In a hand-worn haptic device, three finger rods brace against the thumb through this part. Axes: x toward the thumb, y back along it, z up; mm.
- Captive 6.6 balls at (-2.5, 0, 0) and (-1.3, 0, ±6.9), swinging 30° on 3 mm necks; 106 N each toward the thumb.
- A separate cap holds their halves behind y = 0, ending at x 7.6. Pegs 1.6 x 1.6 at x 3.5, z 8.6 and -8.9; 1.7 screws at z ±2.6, reaching 6.2 deep.
- Three 0.9 leads leave the balls' backs and exit below at x 7.
- The thumb touches x-z points (7, 11.5), (9.7, 3.2), (16.4, -1.6); its strap is 12 x 1.
- A case seats on a plane through (16.1, -12.9), rising 36° toward +x. Its dovetail there (neck 3, head 5.4, height 1.8) enters from behind to y -5.5; 2.2 screws at (10.8, -10.2), (15.2, -6.6).
- 20 a year.

Twenty a year and this many undercuts point to sintered PA12, printed with the sockets upward. I split the sockets through the balls' centres, so that the balls can be laid in. Each socket is 6.8 mm, and its lip closes about 0.5 mm round the ball. The mouth's outer land stops the neck at 30°. At 106 N the seat bears less than 10 MPa. Between sockets the wall would be 0.2 mm, too thin to print, so I leave it out.

The upper peg gets a round 1.9 mm hole and the lower a slot 2.5 mm long, which takes up the scatter between two prints. The leads lie over one another in a 1.1 mm groove, pinched at its end.

One strap end is bonded in a slot; the other folds round a 2.6 mm bar. The case's keyway has 0.2 mm of play on each face and a flared entry. The body is 15 mm wide, with a pocket from behind to save weight.

CAD program (CadQuery, mm):

```python
"""Thumb base."""

import math
import cadquery as cq

BALL_SWING = 30
BALL_D = 6.6
NECK_D = 3
LEAD_FLARE_D = 3.8
EDGE = 0.3
LEAD_GRIP = 0.2
SIDE_PLAY = 0.2
STRAP_T = 1
STRAP_PLAY = 0.15
THUMB_STRAP_W = 12
LAYER = 1.05
LOOP_TAIL = 0.6
THUMB_R = 9.3
THUMB_LOOP = ((18.9, -7), 104, [4.6, (-42, 5), 6.4, (162, THUMB_R), 7.5, (-210, 1.85), 4.25, (30, 2), 1.9, (-140, THUMB_R + LAYER), LOOP_TAIL])
FAN_CENTRE, FAN_R, SOCKET_FAN = 18.7, 21.2, 19  # the balls lie on this arc
SOCKET_RIM, SOCKET_BACK, SOCKET_BLOCK, CAP_THICK = 3.4, 6, (11, 24.8), 6.8  # ball centre to face; its back, width and height; the cap's thickness behind y = 0
SOCKET_D, SOCKET_FLARE, SOCKET_THROAT, SOCKET_LAND, SOCKET_GAP_D = 6.8, 1.1, 56, 2.5, 2.8  # the lip ends so many degrees from the mouth's axis
LEAD_WAY_W, LEAD_WAY_X, LEAD_LAYER, LEAD_BEND, LEAD_GRIP_Z = 1.1, 7, 0.95, 3, -13
REBATE_X, REBATE_TOP, REBATE_LOW = LEAD_WAY_X + LEAD_WAY_W / 2, 11, -16  # the cap bears on the rebate's back
REBATE = [(-8, 12.6), (-8, REBATE_LOW), (REBATE_X, REBATE_LOW), (REBATE_X, 1.6), (6, 6), (4.4, REBATE_TOP), (0, REBATE_TOP), (-1.6, 12.6)]
SOCKET_PEGS, SOCKET_PEG_D, SOCKET_PEG_L, SOCKET_PEG_PLAY = [(3.5, 8.6), (3.5, -8.9)], 1.6, 1.6, 0.3
SOCKET_PEG_SLOT = 2.5               # the lower peg's hole is so long toward the upper one, and takes up the scatter of two prints
SOCKET_SCREWS = [(3.5, s * 2.6) for s in (1, -1)]
SOCKET_SCREW = (1.7, 13)
SOCKET_PILOT = 1.35
BASE_W, BASE_EDGE = 15, 0.8
BASE_OUTLINE = [(1.9, -13.5), (12.3, -15.6), (22, -8.6), (19.6, -2.4), (16.4, -1.6)]
CRADLE = [(16.4, -1.6), (9.7, 3.2), (7, 11.5)]
BASE_CROWN = [(7, 11.5), (6, 13.9), (0, 15.9), (-2.2, 13.4), (1.8, 9.5), (1.2, 0), (0.4, -10.5), (1.9, -13.5)]
BASE_POCKET = [(9, 0.9), (9, -6.8), (11, -6.4), (13.4, -2.6)]
BAR_D = 2.6
ROLL, ROLL_W, ROLL_H = [(4.7, 6), (6.4, -1), (7.6, -10.5)], 3.8, 0.9
RIDGES = [(4.8, 6.8), (5.9, 3.4), (6.6, -4.7), (7.4, -9)]
RIDGE_L, RIDGE_W, RIDGE_H, RIDGE_SLANT = 5, 1.2, 1.3, 28
SADDLE = [(10, 0.2), (15.6, -3.6), (15.6, -8.4), (12.4, -10.6), (10, -7.6)]
SCREWS = [(10.8, -10.2), (15.2, -6.6)]
CASE_SCREW = (2.2, 9.5)
SCREW_PILOT = 1.75
KEY_W, KEY_H, KEY_LAP, KEY_AT, KEY_PLAY = 3, 1.8, 1.2, -8.5, 0.2  # neck, height, and how far each flank spreads at 45 degrees
KEY_FROM, KEY_END_ROOM, KEY_LEAD = -5.5, 0.5, 0.5  # its nose in the base's y, the room before it, and the keyway's lead-in
CASE_AT = (23, -7.4, -7.9)
CASE_TILT = 36
CASE_W = 24.6
WALL = 0.9
SOCKETS = [
    cq.Location((FAN_CENTRE, 0, 0)) * cq.Location((0, 0, 0), (0, 1, 0), side * SOCKET_FAN) * cq.Location((-FAN_R, 0, 0))
    for side in (1, 0, -1)
]
BALLS = [cq.Vector(*socket.toTuple()[0]) for socket in SOCKETS]
SEAT = cq.Location(CASE_AT) * cq.Location((0, 0, 0), (0, 1, 0), -CASE_TILT)


def brick(x0, x1, y0, y1, z0, z1):
    return cq.Solid.makeBox(x1 - x0, y1 - y0, z1 - z0, cq.Vector(x0, y0, z0))


def ahead(heading):
    return cq.Vector(math.cos(math.radians(heading)), math.sin(math.radians(heading)))


def walk(loop):
    """The stretches of a strap's middle line: start, heading, end, heading, and an arc's centre."""
    at, heading, steps = cq.Vector(*loop[0]), loop[1], loop[2]
    for step in steps:
        if isinstance(step, tuple):
            turn, radius = step
            inward = heading + math.copysign(90, turn)
            centre = at + ahead(inward) * radius
            end = centre - ahead(inward + turn) * radius
        else:
            turn, centre, end = 0, None, at + ahead(heading) * step
        yield at, heading, end, heading + turn, centre
        at, heading = end, heading + turn


def band(loop, thickness, first=0, last=None):
    """The edge of a strap, or of some of its stretches, as an outline on the xz plane."""
    def side(p, heading, s):
        q = p + ahead(heading + 90) * (s * thickness / 2)
        return q.x, q.y

    stretches = list(walk(loop))[first:last]
    returning = [(b, hb, a, ha, centre) for a, ha, b, hb, centre in reversed(stretches)]
    outline = cq.Workplane("XZ").moveTo(*side(*stretches[0][:2], 1))
    for s, run in ((1, stretches), (-1, returning)):
        if s == -1:
            outline = outline.lineTo(*side(*run[0][:2], s))
        for a, ha, b, hb, centre in run:
            if centre is None:
                outline = outline.lineTo(*side(b, hb, s))
            else:
                turn = s * (hb - ha)
                half = (ha + hb) / 2
                middle = centre + ahead(half - math.copysign(90, turn)) * (a - centre).Length
                outline = outline.threePointArc(side(middle, half, s), side(b, hb, s))
    return outline.close()


_, BAR_HEADING, _, _, STRAP_BAR = list(walk(THUMB_LOOP))[5]
BALL_BACK = math.sqrt(BALL_D ** 2 - LEAD_FLARE_D ** 2) / 2


def lead_way(ball):
    """The middle line of a sensor lead's groove: straight back from its ball, then down to the base's underside."""
    start, back = cq.Vector(ball.x, ball.z), cq.Vector(FAN_CENTRE - ball.x, -ball.z)
    corner = start + back * ((LEAD_WAY_X - start.x) / back.x)
    heading = math.degrees(math.atan2(back.y, back.x))
    turn = -90 - heading
    tangent = LEAD_BEND * math.tan(math.radians(-turn / 2))
    return (start.x, start.y), heading, [(corner - start).Length - tangent, (turn, LEAD_BEND), corner.y - REBATE_LOW - tangent]


def socket_room():
    """It shuts round its ball with a lip of 0.5 all round. The outer land of the mouth stops the neck, and a flare takes the lead."""
    swing, throat, back = math.radians(BALL_SWING), math.radians(SOCKET_THROAT), SOCKET_D / 2 + SOCKET_FLARE
    mouth = lambda x: (-x, x * math.tan(swing) + (NECK_D / 2 + 0.05) / math.cos(swing))
    lip = (-SOCKET_D / 2 * math.cos(throat), SOCKET_D / 2 * math.sin(throat))
    # where the lead's flare leaves the ball's room
    inner, outer = cq.Vector(BALL_BACK, 1.4), cq.Vector(back, LEAD_WAY_W / 2 - 0.05)
    run = (outer - inner).normalized()
    along = inner.dot(run)
    flare = inner + run * (math.sqrt(along ** 2 - inner.dot(inner) + (SOCKET_D / 2) ** 2) - along)
    return (
        cq.Workplane("XY")
        .moveTo(-SOCKET_RIM - 0.1, 0)
        .lineTo(*mouth(SOCKET_RIM + 0.1))
        .lineTo(*mouth(SOCKET_LAND))
        .lineTo(*lip)
        .threePointArc((0, SOCKET_D / 2), (flare.x, flare.y))
        .lineTo(outer.x, outer.y)
        .lineTo(back, 0)
        .close()
        .revolve(360, (0, 0, 0), (1, 0, 0))
        .val()
    )


def strap_room():
    """Room for the thumb strap round its bar."""
    slot, width = THUMB_STRAP_W / 2 + SIDE_PLAY, BAR_D + 2 * STRAP_T + 0.9
    middle = STRAP_BAR - ahead(BAR_HEADING) * 5
    room = cq.Workplane("XZ").center(middle.x, middle.y).slot2D(10 + width, width, BAR_HEADING).extrude(slot, both=True)
    corner = cq.Workplane("XZ").center(STRAP_BAR.x, REBATE_TOP).rect(BAR_D, BAR_D, centered=False).extrude(slot, both=True)
    return room.union(corner)


def socket_body():
    """Base and socket cap before they are parted."""
    (wide, high), room = SOCKET_BLOCK, socket_room()
    body = (
        cq.Workplane("XZ")
        .polyline(BASE_OUTLINE)
        .threePointArc(*CRADLE[1:])
        .polyline(BASE_CROWN)
        .close()
        .extrude(BASE_W / 2, both=True)
        .faces("|Y")
        .edges()
        .chamfer(BASE_EDGE / 2)
    )
    face_x = FAN_CENTRE - math.sqrt((FAN_R + SOCKET_RIM) ** 2 - (high / 2) ** 2)
    block = (
        cq.Workplane("XZ", origin=(0, -wide / 2, 0))
        .moveTo(SOCKET_BACK, high / 2)
        .lineTo(face_x, high / 2)
        .threePointArc((FAN_CENTRE - FAN_R - SOCKET_RIM, 0), (face_x, -high / 2))
        .lineTo(SOCKET_BACK, -high / 2)
        .close()
        .extrude(-wide / 2 - CAP_THICK)
    )
    body = body.union(block).cut(strap_room())
    for socket in SOCKETS:
        body = body.cut(cq.Workplane(obj=room.moved(socket)))
    for outer in (BALLS[0], BALLS[2]):  # where the wall between two sockets would be too thin to print, it is left out
        step = outer - BALLS[1]
        body = body.cut(cq.Workplane(obj=cq.Solid.makeCylinder(SOCKET_GAP_D / 2, step.Length, BALLS[1], step)))
    # the three leads lie one over the other in a groove, and are pinched where they leave it
    deep = LEAD_LAYER + LEAD_WAY_W / 2
    for ball in BALLS:
        body = body.cut(band(lead_way(ball), LEAD_WAY_W).extrude(deep, both=True))
    for y in (-deep, deep - LEAD_GRIP):
        grip = brick(LEAD_WAY_X - 1, LEAD_WAY_X + 1, y, y + LEAD_GRIP, LEAD_GRIP_Z - 0.6, LEAD_GRIP_Z + 0.6)
        body = body.union(cq.Workplane(obj=grip))
    return body


def key_section(y, grow=0):
    """The dovetail between case and base, at the base's y."""
    neck, half = KEY_W / 2 + grow * math.sqrt(2), KEY_W / 2 + KEY_LAP + grow
    side = [(neck, -WALL / 2), (neck, 0), (half, half - neck), (half, KEY_H + grow)]
    plane = cq.Plane(SEAT * cq.Location((KEY_AT, y - CASE_AT[1], 0)) * cq.Plane.named("XZ").location)
    return cq.Workplane(plane).polyline(side + [(-x, z) for x, z in reversed(side)]).close()


front = -BASE_W / 2
front_face = cq.Plane.named("XZ", origin=(0, front, 0))
rear_face = cq.Plane.named("XZ", origin=(0, -front, 0))

base = socket_body()
# the socket cap's rebate, and holes for its pegs and screws
base = base.cut(cq.Workplane("XZ").polyline(REBATE).close().extrude(-BASE_W))
base = base.cut(
    cq.Workplane("XZ")
    .pushPoints(SOCKET_PEGS[:1])
    .circle((SOCKET_PEG_D + SOCKET_PEG_PLAY) / 2)
    .extrude(SOCKET_PEG_L + EDGE)
)
base = base.cut(
    cq.Workplane("XZ")
    .pushPoints(SOCKET_PEGS[1:])
    .slot2D(SOCKET_PEG_SLOT, SOCKET_PEG_D + SOCKET_PEG_PLAY, 90)
    .extrude(SOCKET_PEG_L + EDGE)
)
base = base.cut(
    cq.Workplane("XZ").pushPoints(SOCKET_SCREWS).circle(SOCKET_PILOT / 2).extrude(SOCKET_SCREW[1] - CAP_THICK + 0.5)
)

# the strap: one end bonded in a slot, the other round a bar and back on itself
slot = THUMB_STRAP_W / 2 + SIDE_PLAY
base = base.cut(band(THUMB_LOOP, STRAP_T + 2 * STRAP_PLAY, 0, 2).extrude(slot, both=True))
base = base.union(cq.Workplane("XZ").center(STRAP_BAR.x, STRAP_BAR.y).circle(BAR_D / 2).extrude(slot, both=True))

# front face: saddle, and a roll with four ridges across it
base = base.union(cq.Workplane(front_face).polyline(SADDLE[::-1]).close().extrude(1.4, taper=40))
middle = cq.Edge.makeThreePointArc(*[cq.Vector(x, z, 0) for x, z in ROLL])


def beside(t, along, across):
    """A point of the roll's outline, from its middle line."""
    p, d = middle.positionAt(t), middle.tangentAt(t)
    return p.x + d.x * along - d.y * across, p.y + d.y * along + d.x * across


r = ROLL_W / 2
roll = (
    cq.Workplane(front_face)
    .moveTo(*beside(0, 0, r))
    .threePointArc(beside(0.5, 0, r), beside(1, 0, r))
    .threePointArc(beside(1, r, 0), beside(1, 0, -r))
    .threePointArc(beside(0.5, 0, -r), beside(0, 0, -r))
    .threePointArc(beside(0, -r, 0), beside(0, 0, r))
    .close()
    .extrude(ROLL_H)
    .faces("<Y")
    .edges()
    .fillet(ROLL_H - 0.1)
)
base = base.union(roll)
base = base.union(cq.Workplane(front_face).pushPoints(RIDGES).slot2D(RIDGE_L, RIDGE_W, RIDGE_SLANT).extrude(RIDGE_H))
# a pocket from behind saves weight
base = base.cut(cq.Workplane(rear_face).polyline(BASE_POCKET).close().extrude(BASE_W - 3))

# keyway and screw holes for the case
base = base.cut(key_section(KEY_FROM - KEY_END_ROOM, KEY_PLAY).extrude(-BASE_W))
lead_in = cq.Solid.makeLoft(
    [key_section(BASE_W / 2 - KEY_LEAD, KEY_PLAY).val(), key_section(BASE_W / 2, KEY_PLAY + KEY_LEAD).val()], True
)
base = base.cut(cq.Workplane(obj=lead_in))
base = base.cut(cq.Workplane(obj=brick(-CASE_W, CASE_W, -BASE_W, 2 * BASE_W, -4, 0).moved(SEAT)))
base = base.cut(cq.Workplane(rear_face).pushPoints(SCREWS).circle(SCREW_PILOT / 2).extrude(CASE_SCREW[1]))

result = base
```
